- Job: hold down one corner of a flight controller board that floats on soft grommets, in a rental drone.
- Datum: the top of an M3 threaded insert, 4 mm outside and 4 mm long, set flush in a post whose hole is 6 mm deep.
- Board: 1 mm thick, underside at 0.9, with a 5 mm hole.
- Grommet: silicone, 4 mm bore, flanges 7.4 mm across. Each flange is 1.1 mm thick when free and must end at 0.9, whoever tightens the screw.
- Load: 9 N of pull in a hard landing, and steady vibration.
- Hirers must not undo it with a common screwdriver.
- Room: 6 mm radius round the axis above the board.
- Annual need: 800. Every gram counts.

The grommet's squeeze must not depend on a technician's hand, so the screw has a shoulder. It is 4 mm across and 2.8 mm long: the board plus two flanges of 0.9 mm. It stops on the metal insert, and the grommet is then squeezed by exactly the right amount.

The 10 mm head covers the 7.4 mm flange. A TR10 socket (six lobes round a centre pin), 1.4 mm deep, drives the screw and keeps hirers out. With notches milled in from the rim, a common screwdriver stood in one of them, 4 mm off the axis, and pushed sideways with some 50 N would undo a screw tightened to 0.2 N m. The socket is 2.8 mm across, so a flat blade of 3 mm or more doesn't enter. A 2 or 2.5 mm blade is 0.4 mm thick, and finds only 0.3 mm of room beside the pin. The pin also stops a cross-head and a plain T10.

The lobes are broached in a 2.1 mm hole, drilled 0.4 mm deeper than they are to take the chips. A steel pin, 1 mm across and 4 mm long, is pressed into the floor after anodising, with retaining compound, until it is flush with the head. With its pin the screw weighs 0.65 g, some 0.1 g more than with notches and a wide recess.

Under the shoulder is a relief of 2.3 mm diameter where the thread runs out, then 3.5 mm of M3. In the relief 9 N is only 2 MPa. Tightening to 0.2 N m loads it more: some 330 N of tension is 80 MPa, and with the twist it comes to about 110 MPa. 7075-T6 yields near 500 MPa, so aluminium does, and it saves mass over steel. Removable thread lock keeps the screw from working loose in the vibration. The screw is turned, threaded and broached from 7075 bar, then anodised.

The part in build123d (millimetres):

```python
"""Board screw. z = 0 is the underside of its head, 2.8 mm above the top of the insert."""

from build123d import *

M3 = (3, 0.5)
BOARD_T = 1
GROMMET_FLANGE = 0.9
GOLD_D, GOLD_H, GOLD_EDGE, GOLD_LENGTH = 10, 2.2, 0.7, 7.2  # board screw
GOLD_SHOULDER = (4, BOARD_T + 2 * GROMMET_FLANGE)  # seats on the insert and sets the grommet's squeeze
GOLD_SOCKET = (2.8, 2.05, 0.6, 1.4)  # TR10: width across the lobes and across the ribs between them, the ribs' radius, depth
GOLD_DRILL, GOLD_PIN = (2.1, 1.8), (1, 4)  # the hole for the broach and its chips, and the hole for the steel pin: diameter, depth from the head's top; drill points left off
GOLD_TIP, GOLD_RELIEF = 0.4, (2.3, 0.9)


def half_section(points, rounds=()):
    """The half section (radius, z) of a round piece; rounds: (corner, radius)."""
    with BuildSketch() as section:
        with BuildLine():
            Polyline(*points, close=True)
        make_face()
        for corner, radius in rounds:
            fillet(section.vertices().sort_by_distance((*corner, 0))[0], radius)
    return Plane.XZ * section.sketch


r, shank, (lobe_d, rib_d, rib_r, socket_h) = GOLD_D / 2, M3[0] / 2, GOLD_SOCKET
(drill_d, drill_h), (pin_d, pin_h) = GOLD_DRILL, GOLD_PIN
shoulder, seat, neck, thread_end = GOLD_SHOULDER[0] / 2, -GOLD_SHOULDER[1], GOLD_RELIEF[0] / 2, -GOLD_SHOULDER[1] - GOLD_RELIEF[1]
with BuildPart() as screw:  # M3, driven by a TR10 bit; the pin is pressed in after anodising
    revolve(half_section([(0, -GOLD_LENGTH), (shank - GOLD_TIP, -GOLD_LENGTH), (shank, GOLD_TIP - GOLD_LENGTH), (shank, thread_end), (neck, thread_end), (neck, seat), (shoulder, seat), (shoulder, 0),
                          (r, 0), (r, GOLD_H), (drill_d / 2, GOLD_H), (drill_d / 2, GOLD_H - drill_h), (pin_d / 2, GOLD_H - drill_h), (pin_d / 2, GOLD_H - pin_h), (0, GOLD_H - pin_h)],
                         [((r, GOLD_H), GOLD_EDGE)]), Axis.Z)
    with BuildSketch(Plane.XY.offset(GOLD_H)):
        Circle(lobe_d / 2)
        with PolarLocations(rib_d / 2 + rib_r, 6, 30):
            Circle(rib_r, mode=Mode.SUBTRACT)
    extrude(amount=-socket_h, mode=Mode.SUBTRACT)

result = screw.part
```
